- Shuts a balance's weighing cell off from the warm air of its electronics.
- Datum: bench, below the middle of the glass shield's front; x right, y rear, z up, mm.
- Base: plate at z 49 beside an opening x ±52; M3 threads at (±61, 18), (±61, 88); bulkhead top z 49 at y 104; front rim top z 49, its inner edge at y -30.8. Cables run at x ±72.
- Cell: within x ±44, up to z 74.7; its lever ends at y -13, z 62.5. Two adjusting screws at (±33.5, 12.5), heads 5 across, reach z 76.5 and are turned from above.
- Pan cone: 12 across, at (0, 89). The cover is lowered over it and never touches it.
- Housing: tubes end above at z 77.7.
- Display board: rear edge at y -16.5, z 66.2, falling forward at 22°.
- A spring presses on the top at (30, 89) with about 1 N and leads static charge through the cover to the base.
- Yearly need: 3,000.

There is little height between the cell and the housing's tubes, so a thin sheet suits. I laser-cut 0.8 mm galvanised steel and bend it. The zinc conducts, so charge from the spring reaches the cover's screws and, through their threads, the painted base.

- **Top:** its upper face is at z 77.3, 0.4 mm under the tubes.
- **Holes:** 13 mm for the cone, which passes with 0.5 mm all round. Two 6 mm holes admit the driver and clear the screw heads, which reach the sheet's underside.
- **Front:** it slopes at 45°. That covers the lever's end and still passes 1.7 mm from the display board's edge. Its lower end stops 0.5 mm short of the base's front rim. A wall 0.7 mm shorter would leave a slot of 1.2 mm for warm air across the whole front.
- **Sides:** upright at x ±50, with flanges out to ±67. These span the edge of the base's opening and reach the threads at ±61.
- **End walls:** the rear one stops 0.3 mm above the bulkhead, so the flanges seat first. Both stand 0.3 mm from the sides, and the corners are relieved where the bends meet.

The part in OpenSCAD (millimetres):

```openscad
// Cell cover.

$fn = 96;
eps = 0.01;

SKIRT_Z = 45;
PAN_Y = 89;
BASE_T = 4;
FLANGE_Z = SKIRT_Z + BASE_T;
COVER_X = 50;
COVER_FLANGE = 67;
COVER_Y = [-3, 104];
COVER_Z = 77.3;
COVER_T = 0.8;
COVER_R = 1;
COVER_HOLE = 13;
COVER_GAP = 0.3;
COVER_RELIEF = 0.5;
COVER_SCREWS = [for (y = [18, 88], s = [-1, 1]) [s * 61, y]];
ANCHOR_Y = 74;
CORNER_SCREWS = [for (s = [-1, 1]) [s * 33.5, ANCHOR_Y + 2.5]];
DRIVER_HOLE = 6;

function cell_places(places) = [for (p = places) [-p[0], PAN_Y - p[1]]];

CHIMNEYS = cell_places(CORNER_SCREWS);
COVER_BEND = COVER_R + COVER_T;
COVER_TOP = [COVER_Y[0] + COVER_BEND * tan(22.5), COVER_Y[1] - COVER_BEND];  // between the bends of the end walls

// Where the cover's front, which slopes at 45 degrees under the display board, passes the height z.
function cover_nose(z) = COVER_Y[0] - (COVER_Z - z);

t = COVER_T;
rear = COVER_Y[1];
edge = FLANGE_Z + COVER_GAP;
eaves = COVER_Z - COVER_BEND;
foot = FLANGE_Z + COVER_BEND;
toe = edge + t - 0.7 * sin(45);  // the front wall's lower end, 0.5 mm short of the base's front rim

// Points of an arc about c, from angle a0 to a1.
function arc(c, r, a0, a1) =
    let (n = ceil(abs(a1 - a0) * $fn / 360))
    [for (i = [0:n]) let (a = a0 + (a1 - a0) * i / n) c + r * [cos(a), sin(a)]];

// Round holes from z0 to z1.
module pins(places, d, z0, z1) {
    for (p = places)
        translate([p[0], p[1], z0 - eps])
            cylinder(d = d, h = z1 - z0 + 2 * eps);
}

// Extrudes a profile of y and z to x = -w and x = w.
module across(w) {
    rotate([90, 0, 90])
        linear_extrude(height = 2 * w, center = true)
            children();
}

// The bent strip of the front, the top and the rear wall.
module section() {
    front_bend = [COVER_TOP[0], eaves];
    rear_bend = [COVER_TOP[1], eaves];
    polygon(concat(
        [[cover_nose(toe), toe]],
        arc(front_bend, COVER_BEND, 135, 90),
        arc(rear_bend, COVER_BEND, 90, 0),
        [[rear, edge], [rear - t, edge]],
        arc(rear_bend, COVER_R, 0, 90),
        arc(front_bend, COVER_R, 90, 135),
        [[cover_nose(toe) + t * cos(45), toe - t * sin(45)]]
    ));
}

module ends() {
    difference() {
        across(COVER_X - t - COVER_GAP) section();
        // reliefs at the corners
        y = COVER_Y[0] - (COVER_TOP[0] - COVER_Y[0] + COVER_RELIEF) * cos(45);
        z = COVER_Z - COVER_Y[0] + y;
        across(COVER_X)
            polygon([[y - 2, z + 2], [y + z - eaves, eaves], [rear + eps, eaves], [rear + eps, z + 2]]);
    }
    across(COVER_X - COVER_BEND) section();
}

// Half of the top, with its side wall and flange.
module half_hat() {
    polygon(concat(
        [[0, COVER_Z]],
        arc([COVER_X - COVER_BEND, eaves], COVER_BEND, 90, 0),
        arc([COVER_X + COVER_R, foot], COVER_R, 180, 270),
        [[COVER_FLANGE, FLANGE_Z + t], [COVER_FLANGE, FLANGE_Z]],
        arc([COVER_X + COVER_R, foot], COVER_BEND, 270, 180),
        arc([COVER_X - COVER_BEND, eaves], COVER_R, 0, 90),
        [[0, COVER_Z - t]]
    ));
}

module hat() {
    intersection() {
        translate([0, rear + eps, 0])
            rotate([90, 0, 0])
                linear_extrude(height = rear - cover_nose(foot) + 2 * eps)
                    union() {
                        half_hat();
                        mirror([1, 0]) half_hat();
                    }
        across(COVER_FLANGE + eps)
            polygon([
                [cover_nose(foot), FLANGE_Z - eps], [rear, FLANGE_Z - eps],
                [rear, eaves], [COVER_TOP[1], eaves],
                [COVER_TOP[1], COVER_Z + eps], [COVER_TOP[0], COVER_Z + eps],
                [COVER_TOP[0], eaves], [cover_nose(eaves), eaves],
                [cover_nose(foot), foot]
            ]);
    }
}

module cover() {
    difference() {
        union() {
            hat();
            ends();
        }
        pins(COVER_SCREWS, 3.6, FLANGE_Z, FLANGE_Z + t);
        pins([[0, PAN_Y]], COVER_HOLE, COVER_Z - t, COVER_Z);
        pins(CHIMNEYS, DRIVER_HOLE, COVER_Z - t, COVER_Z);
    }
}

cover();
```
